Inside a robot's hub motor, the wound stator must be held on a standing steel axle and pass it 30 N m at peak, along with its heat; parts may run 80 K above room temperature, and 800 hubs are needed a year. With lengths from the stator's middle, the stator is a ring of 62 mm bore, 36 mm long, to be bonded on; the axle, bored 8 mm, has a 20.04 mm seat from −2 to past +20, with a 24 mm collar below −2, a circlip whose near face is at +20, and a 6 mm key standing 2.5 mm out of it. Between −18 and −3 the motor's cable terminals need a free space 53 mm across, and at the far end the windings begin at 72 mm diameter.

The bore is 20.00 mm, so the axle grips by 0.04 mm. That makes about 70 MPa over 22 mm of length, and at a friction of 0.12 it holds some 115 N m. Aluminium grows more than steel, so at 80 K above room temperature about half of this is left, still twice the peak torque. The keyway, 2.8 mm deep, is the second safeguard.

Aluminium 6061 leads the stator's heat to the axle. The hub is solid from −2 to +20, between collar and circlip, and hollow beyond, with a 54 mm bore for the terminals. That leaves a 4 mm wall under the stator.

Outside, the seat is 61.96 mm, for a thin bond line. A 66 mm lip, 2 mm thick, sets the stator's place and stays inside the windings. Everything but the keyway is round, so the hub is turned.

CAD program (FreeCAD, mm):

```python
"""Stator hub."""

import FreeCAD as App
import Part
from FreeCAD import Vector

LEAD_IN = 0.5
STATOR_BORE = 62
STATOR_L = 36
HUB_SEAT_D, HUB_STEP, HUB_LIP, HUB_ROOM, HUB_KEY, HUB_KEYWAY = 20, -2, (66, 2), 54, (6, 14), (3.5, 2.8)


def section(*outline):
    """A half section of (diameter, z) points, to be revolved about z."""
    points = [Vector(d / 2, 0, z) for d, z in outline]
    return Part.Face(Part.makePolygon(points + points[:1]))


def make_stator_hub():
    half, seat = STATOR_L / 2, STATOR_BORE - 0.04
    profile = section((HUB_ROOM, -half), (seat - 2 * LEAD_IN, -half), (seat, -half + LEAD_IN), (seat, half),
                      (HUB_LIP[0], half), (HUB_LIP[0], half + HUB_LIP[1]), (HUB_SEAT_D, half + HUB_LIP[1]),
                      (HUB_SEAT_D, HUB_STEP + LEAD_IN), (HUB_SEAT_D + 2 * LEAD_IN, HUB_STEP), (HUB_ROOM, HUB_STEP))
    hub = profile.revolve(Vector(0, 0, 0), Vector(0, 0, 1), 360)
    # keyway, DIN 6885
    keyway = Part.makeBox(HUB_SEAT_D / 2 + HUB_KEYWAY[1], HUB_KEY[0], STATOR_L, Vector(0, -HUB_KEY[0] / 2, HUB_STEP))
    return hub.cut(keyway).removeSplitter()


result = make_stator_hub()
Part.show(result)
```
